Please design the output shaft of a rail cart's gearbox. It drives a wheel from each end. Yearly need: 100.

Z is measured from the middle of its gear.

- Gear: bore 60 mm, from Z -25 to 25, with an 18 x 11 x 45 key.
- Ball bearings 6211, bore 55 mm, with inner faces at Z ±67. A loose spacer ring fills the gap from the gear to the bearing on the negative side.
- Lip seals for 55 mm run between Z ±92 and ±100.
- Steel coupling hubs, bore 50 mm, outside 80 mm, reach from their joint faces at Z ±235 back to ±175. They go on warm, each with a 14 x 9 x 50 key. Keep the shaft 4 mm behind each joint face.

Torque is 710 N·m rated and 1420 N·m at peak, and one wheel may take all of it. The gear's teeth then push sideways with 18 kN. The gearbox hangs on this shaft and on a torque arm. A cross shaft is bolted on at Z 235, and the two together rest in gear couplings, with their teeth at Z -269 and 739. At peak, the arm's pull and the weight put up to 1 kN on the far one. Ends lie open to rain.

All parts have to slide on from the ends, so the diameters step down outward: 60 mm at the gear, 55 at the bearings, 50 at the couplings. One 68 mm collar from Z 25 to 67 locates both the gear and the positive bearing; the spacer does the same work on the other side. The shaft is 462 mm long, turned from 42CrMo4, with its seats ground and the steel blackened. Blackening alone won't keep off rust in the rain, so the 75 mm of bare steel between each seal and its hub gets protective wax, renewed at each service. It goes on only once the hubs are on, as their seats must stay dry to grip.

At peak, the 44.5 mm left under a coupling's keyway sees 82 MPa in shear. Under the gear, 18 kN / 2 x 77.5 mm and 1 kN x 739 mm, together 1.44 kN·m, bend the 53 mm left by the keyway at up to 98 MPa. At the inner end of the positive hub, 1 kN x 564 mm adds 65 MPa of bending to the shear, which makes about 156 MPa in all. Quenched and tempered 42CrMo4 bears both.

A coupling key alone would press 57 kN onto 36 x 3.5 mm, about 450 MPa. So I make the coupling seats 0.05 mm larger than the bore. Shrunk on, a hub grips with about 64 MPa, and with friction of 0.12 it holds some 1.45 kN·m by itself, just over the peak.

The gear seat has the same fit. Small reliefs at the shoulders let the grinding wheel run out.

The part in OpenSCAD (millimetres):

```openscad
// Output shaft.

$fn = 192;
eps = 0.01;

sides = [-1, 1];
bearing_fit = 0.012;
hub_fit = 0.05;
key_fit = 0.03;
relief_w = 2;
relief_depth = 0.3;
lead_in = 1;
output_bearing = [55, 100, 21];
coupling_key = [14, 9, 50, 5.5, 3.8];
output_key = [18, 11, 45, 7, 4.4];
axle_end = 50;
coupling_x = 470;
coupling_l = 60;
end_gap = 4;  // of each shaft behind the joint face
coupling_key_z = (coupling_l + end_gap) / 2;
reducer_x = coupling_x / 2;
span = 67;  // from the middle of the gear to each bearing
gear_3 = [-25, 25];
seat_3 = 60;
spacer_3 = 68;

output_end = reducer_x - coupling_l;  // from here in to the seal, the shaft is waxed once the hubs are on
output_start = end_gap - reducer_x;
output_steps = [
    [axle_end, -output_end, hub_fit],
    [output_bearing[0], gear_3[0] + 1, bearing_fit],
    [seat_3, gear_3[1], hub_fit],
    [spacer_3, span, undef],
    [output_bearing[0], output_end, bearing_fit],
    [axle_end, reducer_x - end_gap, hub_fit]
];
output_keys = [
    [seat_3, output_key, 0.5],
    for (s = sides) [axle_end, coupling_key, s * (reducer_x - coupling_key_z)]
];

function reversed(points) = [for (i = [len(points) - 1 : -1 : 0]) points[i]];

// One end of a step, from its face at z inward; way points into the step.
function step_end(d, fit, z, way, other) =
    let (
        r = (d + (is_undef(fit) ? 0 : fit)) / 2,
        edge = min(lead_in, (d - other) / 4)
    )
    other < d ? [[r - edge, z], [r, z + way * edge]]
    : !is_undef(fit) ? [
        [d / 2 - relief_depth, z],
        [d / 2 - relief_depth, z + way * relief_w],
        [r, z + way * relief_w]
    ]
    : [[r, z]];

// Outline of a stepped shaft. Steps are [diameter, where it ends, fit]; a fit has a relief at its shoulder.
function shaft_line(start, steps) =
    let (last = len(steps) - 1)
    [
        [0, start],
        for (k = [0 : last])
            let (
                d = steps[k][0],
                end = steps[k][1],
                fit = steps[k][2],
                z0 = k > 0 ? steps[k - 1][1] : start,
                before = k > 0 ? steps[k - 1][0] : 0,
                after = k < last ? steps[k + 1][0] : 0
            )
            each concat(
                step_end(d, fit, z0, 1, before),
                reversed(step_end(d, fit, end, -1, after))
            ),
        [0, steps[last][1]]
    ];

// The seat of a key in a shaft, toward +X.
module key_seat(d, key, z) {
    width = key[0] - key_fit;
    translate([d / 2 - key[3], 0, z])
        rotate([0, 90, 0])
            linear_extrude(height = key[1])
                hull()
                    for (s = sides)
                        translate([s * ((key[2] - width) / 2 + eps), 0])
                            circle(d = width);
}

difference() {
    rotate_extrude()
        polygon(shaft_line(output_start, output_steps));
    for (seat = output_keys)
        key_seat(seat[0], seat[1], seat[2]);
}
```
